A robot vacuum cleaner rests its nose on one small swivelling roller. This part carries the roller and turns freely under the chassis. Heights are from the floor, on the swivel axis.

- Chassis socket: roof at 21.7 mm, 30.8 mm across there; open below at the chassis' underside, 9.5 mm high, and widening by 1° per side toward it.
- Swivel stem: steel, 4 mm, held fast in this part and turning in the chassis above the roof.
- Roller: 16 mm across, 8.4 mm wide, its axis 8 mm high and 5 mm behind the swivel axis.
- Roller axle: steel, 2 mm, held fast in this part and fitted from the side.
- Load: 3 N while driving, 34 N when a hand presses on the robot.
- Hair and grit must be kept out of the swivel as far as possible.
- 100,000 a year; no lubrication.

The part has to slide on the socket's roof without grease and grip two steel pins, so it is moulded in acetal.

An 8 mm hub bears on the roof at 21.7 mm and holds the stem in a 3.92 mm bore. Under a 34 N press the 5 mm trail bends the stem with 170 N mm, or 27 MPa, which is harmless.

Below the hub, a 2 mm plate at 17 mm clears the roller by 1 mm. Its rim turns down as a skirt and leaves only about 0.8 mm to the socket, so little hair gets past.

Two cheeks, about 2 mm thick, stand 9 mm apart and leave the roller 0.3 mm on each side. Their 1.94 mm holes grip the axle. The skirt ends at 10.5 mm, so the axle passes below it from the side. The mould needs one slide, for these holes.

The model, in CadQuery:

```python
"""Caster fork. Origin on the floor under the stem."""

import math
import cadquery as cq

WALL = 2
RIB_DRAFT = 0.6  # degrees
BELLY = 9.5
PIN_D = 2
CASTER_TRAIL = 5
ROLLER_R = 8
ROLLER_W = 8.4
CUP_R = 15.4
CUP_Z = 21.7
FORK_Z = 17
STEM_D = 4


def tan(degrees):
    return math.tan(math.radians(degrees))


r, cheek = CUP_R - 0.6, ROLLER_W / 2 + 0.3
rim, top = BELLY + 1, FORK_Z + WALL
bore = (STEM_D - 0.08) / 2
slope = tan(RIB_DRAFT)

# drafted cap and stem boss, with the bore and its lead-in
cap = (
    cq.Workplane("XZ")
    .polyline([
        (bore, FORK_Z),
        (r - 1.4, FORK_Z),
        (r - 1.4 + (FORK_Z - rim) * slope, rim),
        (r - 0.1 + (top - rim) * slope, rim),
        (r - 0.1, top),
        (STEM_D / 2 + 2 + (CUP_Z - top) * slope, top),
        (STEM_D / 2 + 2, CUP_Z),
        (bore + 0.3, CUP_Z),
        (bore, CUP_Z - 0.3),
    ])
    .close()
    .revolve(360, (0, 0), (0, 1))
)

# one cheek: side outline with the pin hole, trimmed to its drafted thickness
height = FORK_Z + 1
thickness = (
    cq.Workplane("XZ")
    .polyline([
        (cheek + 0.1, 0),
        (cheek + 2.2 - height * slope, 0),
        (cheek + 2.2, height),
        (cheek + 0.1 - height * slope, height),
    ])
    .close()
    .extrude(20, both=True)
)
side = (
    cq.Workplane("YZ")
    .moveTo(-CASTER_TRAIL - 3.2, ROLLER_R)
    .threePointArc((-CASTER_TRAIL, ROLLER_R - 3.2), (-CASTER_TRAIL + 3.2, ROLLER_R))
    .lineTo(6, FORK_Z + 0.5)
    .lineTo(-CASTER_TRAIL - 4.5, FORK_Z + 0.5)
    .close()
    .moveTo(-CASTER_TRAIL, ROLLER_R)
    .circle((PIN_D - 0.06) / 2)
    .extrude(10, both=True)
    .intersect(thickness)
)

fork = cap.union(side).union(side.mirror("YZ"))

result = fork
```
